Please design one half of the oval hoop that guards the chest of a baby-sized crawling robot. When the air goes off, the 5.4 kg robot may settle with its whole weight, 53 N, on the belly of this hoop.

Datum: the hoop's centre, x to the side, y to the back. The two halves meet at x = 0. At y = +87 and y = −87 a flat splice bar, 10 mm wide and 3 mm thick, bridges them, with 3.4 mm holes 6, 17.5 and 29 mm either side of the joint. At the back, the M3 screws at x = 17.5 come from the spine and go on into a second hoop lying flat against this one.

The whole hoop must stay within 275 × 195 mm so that the arms can swing past. Leave 230 × 155 mm free inside for tubes. People lift the robot by it. We need four halves a year.

The weight is shared by two halves, so 27 N bends each one in its own plane. A flat band 10 mm wide and 3 mm thick has a section modulus of 50 mm³. With a mean lever of about 80 mm round the oval, the belly sees 27 × 80 / 50 = 43 MPa. 7075 sheet stands several times that, which leaves something for a drop.

Laser cutting suits a flat oval and needs no tool. The outline is 184 mm high, and 260 mm wide for the pair, with ends of 92 mm radius. The cut lies 0.2 mm short of the centre, so the halves never touch before the splice bars pull them into line.

All six holes are tapped M3, so the splice screws need no nuts. Front and back have the same pattern: turned half round, the same piece makes the other side. One hole at the belly therefore stays empty. Tumbling rounds the edges for the hands.

The part in FreeCAD (millimetres):

```python
"""Chest hoop half."""

import FreeCAD as App
import Part
from FreeCAD import Vector

HOOP_T = 3
HOOP_W = 10
CHEST_R = 92
CHEST_STRAIGHT = 38
CHEST_SPLIT = 0.2
SPLICE_HOLES = (6, 17.5, 29)
Z = Vector(0, 0, 1)
BOTH = (-1, 1)


def tapped(at, along, size, depth):
    """The cutter of a tapped hole, at the full diameter of its thread."""
    return Part.makeCylinder(size / 2, depth, at, along)


CHEST_TOP = CHEST_R - HOOP_W / 2


def chest_hoop_outline():
    outer, inner = CHEST_R, CHEST_R - HOOP_W
    a = Vector(CHEST_SPLIT, -outer, 0)
    b = Vector(CHEST_STRAIGHT, -outer, 0)
    c = Vector(CHEST_STRAIGHT, outer, 0)
    d = Vector(CHEST_SPLIT, outer, 0)
    e = Vector(CHEST_SPLIT, inner, 0)
    f = Vector(CHEST_STRAIGHT, inner, 0)
    g = Vector(CHEST_STRAIGHT, -inner, 0)
    h = Vector(CHEST_SPLIT, -inner, 0)
    curves = [
        Part.LineSegment(a, b),
        Part.Arc(b, Vector(CHEST_STRAIGHT + outer, 0, 0), c),
        Part.LineSegment(c, d),
        Part.LineSegment(d, e),
        Part.LineSegment(e, f),
        Part.Arc(f, Vector(CHEST_STRAIGHT + inner, 0, 0), g),
        Part.LineSegment(g, h),
        Part.LineSegment(h, a),
    ]
    return Part.Face(Part.Wire([curve.toShape() for curve in curves]))


CHEST_HOOP_HOLES = [tapped(Vector(x, k * CHEST_TOP, HOOP_T + 1), -Z, 3, HOOP_T + 2) for x in SPLICE_HOLES for k in BOTH]

plate = chest_hoop_outline().extrude(Z * HOOP_T)
result = plate.cut(CHEST_HOOP_HOLES)
Part.show(result)
```
